- One of two long walls of a closed gear case under a rover's floor. It also holds four bearing bulkheads in line.
- Datum: the centre of the gears' cross pin, whose 11.96 mm end this wall carries.
- Bulkheads: 20 mm thick, centred at ±120 and ±206 along the case. In each edge are M4 threads 20 mm below and 8 above the datum, and 4 mm dowels 6 below and 22 above.
- Floor plate 32.5 mm above the datum, bottom plate 30 below; end plates at ±216.
- The shafts rock slowly, 15 degrees each way, and their bearings must stay aligned.
- Fine dry sand must not get in along the seams.
- Four a year.

Alignment comes first. Screws in clearance holes would let each bulkhead settle where it likes, so the dowels do the locating: eight holes reamed to 4.02 mm, in the same set-up as the 12 mm hole for the cross pin. The eight M4 screws pass through 4.5 mm holes and only clamp.

The blank is laser-cut from 3 mm 5052, 432 mm long so that it ends flush with the outer bulkheads. Its height is 60.5 mm, which leaves 1 mm to the floor and 1 mm to the bottom plate. Foam tape 1.5 mm thick goes on both long edges and is squeezed by a third, which closes the seams without needing flat, machined edges.

CAD program (CadQuery, mm):

```python
"""Case side."""

import cadquery as cq

PIVOT_Z = 288
SIDES = (-1, 1)
CLEAR = {2.5: 2.9, 3: 3.4, 4: 4.5, 5: 5.5, 6: 6.6, 8: 9}


def grid(us, vs):
    return [(u, v) for u in us for v in vs]


def both(*sizes):
    return sorted({s * v for v in sizes for s in SIDES})


BOX_Z = 322
PANEL_T, FLOOR_T = 1.5, 3
FLOOR_Z = BOX_Z + PANEL_T - FLOOR_T
CASE_TOP = FLOOR_Z - PIVOT_Z
CASE_DROP = 30
BULKHEAD_T, INNER_SEAT, OUTER_SEAT = 20, 130, 196  # the bearing pockets face each other at these x
CASE_END = OUTER_SEAT + BULKHEAD_T
BULKHEAD_DOWELS = (-6, 22)  # in both edges; the case sides hold the four bores and the cross pin in line by them
BULKHEAD_SIDE_HOLES = (-20, 8)
BULKHEAD_MIDS = both(INNER_SEAT - BULKHEAD_T / 2, OUTER_SEAT + BULKHEAD_T / 2)
CASE_SIDE_GAP = 1
CASE_SIDE_T = 3
CASE_SIDE_SCREWS = grid(BULKHEAD_MIDS, BULKHEAD_SIDE_HOLES)
CASE_DOWELS, CASE_DOWEL_HOLE = grid(BULKHEAD_MIDS, BULKHEAD_DOWELS), 4.02
PIN_D = 12

result = (
    cq.Workplane("XY")
    .center(0, (CASE_TOP - CASE_DROP) / 2)
    .rect(2 * CASE_END, CASE_TOP + CASE_DROP - 2 * CASE_SIDE_GAP)
    .extrude(CASE_SIDE_T)
    .edges("|Z")
    .fillet(1)
    .faces(">Z")
    .workplane(origin=(0, 0, 0))
    .pushPoints(CASE_SIDE_SCREWS)
    .hole(CLEAR[4])
    .pushPoints([(0, 0)])
    .hole(PIN_D)
    .pushPoints(CASE_DOWELS)
    .hole(CASE_DOWEL_HOLE)
)
```
